Four flat servos move a survey drone's control surfaces, each held between two ribs by one of these, 480 a year. Set the origin on the middle plane of the servo's arm, the centreline of its body and the height of its shaft; x runs along the shaft, z out toward the skin, in mm. The body fills x -39.5 to -4.5, is 30 wide in y and reaches 5 each way in z. Its ears are 1.6 thick, centred on z 0 and 45 across, with screw holes at x -22, y ±19.5. The arm is 2.5 thick, turns about y 9 (y -9 on the aircraft's right, where the servos are mirrored) and swings 25° each way from pointing outward, and the lead leaves at the end away from the arm. The ribs, 3 thick, have facing sides at x -44.1 and 10.1. A 0.8 mm cover closes a 55 × 51 opening with its outer face at z 7, and the far skin slopes, coming as near as z -8.5 at the opening's rear edge in the wing. A stalled servo twists with 0.8 N m. The servo has to come out from the cover's side.

The mount is a small frame with ledges at several heights. At 480 a year that suits filament printing, flat on its back without supports. ASA stands the heat under a sunlit skin.

The frame is 54 × 50 mm and runs from z -6 to 6.2, where the cover lies on it. A bay 48 × 30.5 mm goes right through, so the servo drops in from outside, with almost 10 mm of wall on each side. The ledges lie at z -0.8, under the ears, which puts the shaft at its right height.

Two tenons at each end, 8 × 3 mm and 38 mm apart, enter the ribs. They turn the stalled servo's 0.8 N m into 21 N each way, so the glue does not carry it alone. Pilot holes of 1.7 mm take thread-forming screws for ears and cover. A 4 mm wide slot clears the arm, and a 7 mm notch lets the lead out.

The part in build123d (millimetres):

```python
"""Servo mount. A frame with tenons in two ribs. The servo's ears lie on its ledges"""

from build123d import *

PLY = 3
SERVO = (35, 30, 10)
SERVO_EARS, EAR_THICK = (-22, 39), 1.6
MOUNT_FROM, MOUNT_TO, MOUNT_WIDTH, COVER_AT, COVER_THICK = -44, 10, 50, 7, 0.8
MOUNT_BACK, MOUNT_TENON, MOUNT_TENONS_Y = -6, 8, (-19, 19)
COVER_SCREWS = [(x, y) for x in (-38, 4) for y in (-20.4, 20.4)]
ARM_THICK = 2.5
UP = (Align.CENTER, Align.CENTER, Align.MIN)


def ear_screws():
    return [(SERVO_EARS[0], side * SERVO_EARS[1] / 2) for side in (-1, 1)]


rim = COVER_AT - COVER_THICK
with BuildPart() as mount:
    with Locations(*(((MOUNT_FROM + MOUNT_TO) / 2, y, MOUNT_BACK) for y in MOUNT_TENONS_Y)):
        Box(MOUNT_TO - MOUNT_FROM + 2 * PLY, MOUNT_TENON, PLY, align=UP)
    with BuildSketch(Plane.XY.offset(MOUNT_BACK)):
        with Locations(((MOUNT_FROM + MOUNT_TO) / 2, 0)):
            RectangleRounded(MOUNT_TO - MOUNT_FROM, MOUNT_WIDTH, 3)
    extrude(amount=rim - MOUNT_BACK)
    with Locations(((MOUNT_FROM + MOUNT_TO) / 2, 0, MOUNT_BACK)):
        Box(MOUNT_TO - MOUNT_FROM - 6, SERVO[1] + 0.5, rim - MOUNT_BACK, align=UP, mode=Mode.SUBTRACT)  # the servo's bay
    with Locations(*ear_screws(), *COVER_SCREWS):
        Cylinder(0.85, 20, mode=Mode.SUBTRACT)
    with Locations((SERVO_EARS[0] + 5, 0, -EAR_THICK / 2)):
        Box(34, MOUNT_WIDTH - 3.6, 10, align=UP, mode=Mode.SUBTRACT)
    Box(ARM_THICK + 1.5, SERVO[1] + 5, 10, align=UP, mode=Mode.SUBTRACT)  # the arm's swing
    with Locations((MOUNT_FROM, 0, -3)):
        Box(8, 7, 10, align=UP, mode=Mode.SUBTRACT)  # the lead

result = mount.part
```
